Inside the robot's hollow upper arm, the harness runs in a polyurethane hose, 34 mm outside. Each end needs a holder on the flat web of the joint's hub.

From the hub's axis, with y toward the other hub:
- Two M4 threads, 9 deep, 24 to one side, at y = ±9.7.
- The hose's axis runs above the line of these threads, 36 over the web. The hose ends at y = 42.
- Eight bolts surround the hub's axis. At one hub their washers are Ø16 on a Ø70 circle, at the other Ø20 on Ø86; one bolt lies straight out on the threads' side. The tallest heads stand 12 above the web.

The holder goes in through a Ø104 mouth. The load is only the hose and its leads, swung at 253°/s. It is dry and closed in there, with some grease. Same part at both ends, 50 a year.

The holder has to stand between bolts, bridge their heads and reach out to the hose. As one printed PA12 piece that needs no mould, which suits 50 a year.

Two Ø10 pillars stand on the threads. At the tighter hub this leaves about 1.7 mm to the nearest washer. They are 14 mm high, so the 4 mm deck on top clears the tallest bolt heads by 2 mm. M4 screws run down through deck and pillars.

The deck, 22 mm wide, leads out to a ring from y = 44 to 56. The hose's end therefore comes 2 mm through it. The ring is 41 mm outside and its bore 33.4 mm: 0.6 under the hose, which grips it without a clip.

Overall it is about 71 mm long, 41 wide and 57 high, so it passes through the Ø104 mouth.

The model, in build123d:

```python
"""Hose saddle. Stands over the heads of the hub's bolts; its ring grips the hose's end.
The origin lies on the web, midway between the two threads and so 24 to the side of the hub's axis; y points to the other hub."""

from build123d import *

X, Y, Z = Vector(1, 0, 0), Vector(0, 1, 0), Vector(0, 0, 1)
UP = (Align.CENTER, Align.CENTER, Align.MIN)
DOWN = (Align.CENTER, Align.CENTER, Align.MAX)
HOSE = (34, 28)
HOSE_RISE = 36
HOSE_GRIP = 0.6
SADDLE_SCREWS, SADDLE_PILLAR, SADDLE_DECK, SADDLE_RING = [(0, -9.7), (0, 9.7)], (10, 14), 4, (44, 56)  # the pillars stand between the hub's bolts
THREADS = {3: (0.5, 3.4, 5.5, 2.5), 4: (0.7, 4.5, 7, 3), 5: (0.8, 5.5, 8.5, 4), 6: (1, 6.6, 10, 5), 8: (1.25, 9, 13, 6),
           10: (1.5, 11, 16, 8), 12: (1.75, 14, 18, 10), 16: (2, 18, 24, 14)}


def facing(at, way):
    way = Vector(way)
    return Plane(Vector(at), x_dir=Y if abs(way.X) > 0.9 else (X - way * way.X), z_dir=way)


def barrel(at, way, d, length, end=None, mode=Mode.ADD):
    """A cylinder, or a cone that ends `end` across, from `at` along `way`."""
    with Locations(facing(at, way)):
        Cylinder(d / 2, length, align=UP, mode=mode) if end is None else Cone(d / 2, end / 2, length, align=UP, mode=mode)


def clearance(points, way, m, depth):
    """Clearance holes that come with the blank: cut by the laser, printed, or in a bought part."""
    with Locations(*[facing(p, way) for p in points]):
        Cylinder(THREADS[m][1] / 2, depth, align=DOWN, mode=Mode.SUBTRACT)


def at_z(z, points):
    return [Vector(x, y, z) for x, y in points]


def side(y):
    """The plane across y, with sketch coordinates (x, z); it faces -y."""
    return Plane.XZ.offset(-y)


def rounded(width, height, corner, centre=(0, 0)):
    with BuildSketch() as shape:
        with Locations(centre):
            RectangleRounded(width, height, corner)
    return shape.sketch


(pillar, height), (near, far), r = SADDLE_PILLAR, SADDLE_RING, HOSE[0] / 2
rear, top = SADDLE_SCREWS[0][1] - pillar / 2, height + SADDLE_DECK
with BuildPart() as saddle:
    extrude(Plane.XY.offset(height) * rounded(22, far - rear, 3, (0, (far + rear) / 2)), SADDLE_DECK, dir=Z)
    for x, y in SADDLE_SCREWS:
        barrel((x, y, 0), Z, pillar, height)
    with BuildSketch(side(far)):
        with Locations((0, HOSE_RISE)):
            Circle(r + 3.5)
    extrude(amount=far - near)
    barrel((0, near, HOSE_RISE), Y, 2 * r - HOSE_GRIP, far - near, mode=Mode.SUBTRACT)
    clearance(at_z(top, SADDLE_SCREWS), Z, 4, top)

result = saddle.part
```
